- Holds everything that passes through or stands on a robot's rear deck, and lifts off as one unit with its leads plugged in.
- Datum: x forward from the middle axle, y from the centreline.
- Tray round it: inside x −688 to −487, y ±218, with its front cut back to x −510 over y ±105 for the turning column.
- Opening below: x −602 to −532, y ±185. Five M16 × 1.5 fittings, two M20 × 1.5 sockets and an M22 stop button must open into it, the button at the left edge.
- M6 screws at x −590 and −510, y ±204.5; M6 studs at x −616 (y −120, −60, 0, 160) and −518 (y ±40, ±120).
- Mast: four M6 on a 50 mm square about (−650, −175); it weighs about 5 kg, centred 0.5 m up when raised, and lifts a 1.3 kg camera to 1.26 m.
- Radio: M6 at x −664, y 0 and 160. Lamp: M10 at (−668, −70).
- Rain: a foam seal 7 mm wide, glued down round the opening, is squeezed from 3 to 2 mm under the panel, and no hole may break into its band. Ten a year.

If every fitting needed a nut below, the panel could not be changed without working inside the hull. So the plate itself carries the threads: 10 mm of 6061-T6, more than six turns of the 1.5 mm pitch.

That thickness also suits the mast. At 2 g sideways, camera and mast give 19.6 × (1.3 × 1.26 + 5 × 0.5) = 81 N m, or about 800 N on each M6 screw across the 50 mm square. Eight turns of thread hold that easily.

The plate is laser-cut, then drilled and tapped. It measures 195 by 430 mm, 3 mm inside the tray's walls, and repeats the notch for the column.

The fittings stand in two loose rows within the opening, at x −576 and −545. The stop button is at y 166, in reach from the robot's left. Twelve 6.6 mm holes pass the screws and studs, which press the plate down all round the opening.

CAD program (build123d, mm):

```python
"""Connector panel."""

import math
from build123d import *

CLEAR = {3: 3.4, 4: 4.5, 5: 5.5, 6: 6.6, 8: 9, 10: 11, 12: 13.5}  # ISO 273
HULL_HALF = 220
SIDE_T = 8
HULL_IN = HULL_HALF - SIDE_T
RAIL = 15
RAIL_Y = HULL_IN - RAIL / 2
TRAY_SCREWS_X = (-590, -510)
TRAY_X = (-690, -485)
PANEL_T = 10
TRAY_NOTCH = (-510, 105)  # leaves 29 mm for fingers where the column's corners pass
GLANDS = {"mast": (-576, -165), "camera": (-576, -125), "lamp": (-576, -70), "radio": (-545, 90)}
SOCKETS, STOP_AT, REAR_LAMP_AT = {"charger": (-545, -160), "tether": (-545, -110)}, (-562, 166), (-668, -70)
VENT_AT = (-576, 10)  # evens out the air pressure
RADIO_AT = (-640, 80)
RADIO_FEET = (24, 80)
RADIO_STUDS = [(RADIO_AT[0] + RADIO_FEET[0], RADIO_AT[1] + s * RADIO_FEET[1]) for s in (-1, 1)]  # these also hold the radio's front feet
PANEL_STUDS = [(RADIO_STUDS[0][0], y) for y in (-120, -60)] + [(-518, y) for y in (-120, -40, 40, 120)]  # draw the deck up to the panel along its window
MAST_AT = (-650, -175)
MAST_FEET = 25
CUT = Mode.SUBTRACT


def spot(axis, point, along):
    """The place of a point (y, z), (x, z) or (x, y) at a coordinate along x, y or z."""
    return Vector(*point[:"xyz".index(axis)], along, *point["xyz".index(axis):2])


def corners_of(a, b, centre=(0, 0)):
    return [(centre[0] + i * a, centre[1] + j * b) for i in (-1, 1) for j in (-1, 1)]


def outline(points):
    """A sketch through corners (u, v) or (u, v, radius)."""
    corners = [p[:2] for p in points]
    if sum(a[0] * b[1] - a[1] * b[0] for a, b in zip(corners, corners[1:] + corners[:1])) < 0:
        corners.reverse()
    with BuildSketch() as sketch:
        Polygon(*corners, align=None)
        for u, v, radius in [p for p in points if len(p) > 2 and p[2]]:
            fillet(sketch.vertices().sort_by_distance((u, v, 0))[0], radius)
    return sketch.sketch


def oblong(u0, u1, v0, v1, radius=0):
    return outline([(u0, v0, radius), (u1, v0, radius), (u1, v1, radius), (u0, v1, radius)])


def slab(axis, sketch, a, b, mode=Mode.ADD):
    """Extrudes a sketch along x, y or z, from a to b."""
    plane = {"x": Plane.YZ.offset(a), "y": Plane.XZ.offset(-a), "z": Plane.XY.offset(a)}[axis]
    extrude(plane * sketch, amount=abs(b - a), dir=spot(axis, (0, 0), math.copysign(1, b - a)), mode=mode)


def rounds(axis, points, d, a, b, mode=Mode.ADD):
    with Locations(*[Plane(spot(axis, p, (a + b) / 2), z_dir=spot(axis, (0, 0), 1)) for p in points]):
        Cylinder(d / 2, abs(b - a), mode=mode)


def holes(axis, points, d, a, b):
    rounds(axis, points, d, a, b, CUT)


def tray_notch():
    back, half = TRAY_NOTCH
    return oblong(back, TRAY_X[1] + 20, -half, half, 10)


with BuildPart() as panel:
    slab("z", oblong(TRAY_X[0] + 5, TRAY_X[1] - 5, 5 - HULL_HALF, HULL_HALF - 5, 5), 0, PANEL_T)
    slab("z", tray_notch(), 0, PANEL_T, CUT)
    holes("z", [(x, s * RAIL_Y) for x in TRAY_SCREWS_X for s in (-1, 1)] + PANEL_STUDS + RADIO_STUDS, CLEAR[6], 0, PANEL_T)
    holes("z", corners_of(MAST_FEET, MAST_FEET, MAST_AT) + corners_of(*RADIO_FEET, RADIO_AT)[:2], 6, 0, PANEL_T)
    holes("z", [REAR_LAMP_AT], 10, 0, PANEL_T)
    holes("z", [*GLANDS.values(), VENT_AT], 16, 0, PANEL_T)  # EN 60423 M16 x 1.5
    holes("z", SOCKETS.values(), 20, 0, PANEL_T)
    holes("z", [STOP_AT], 22, 0, PANEL_T)

result = panel.part
```
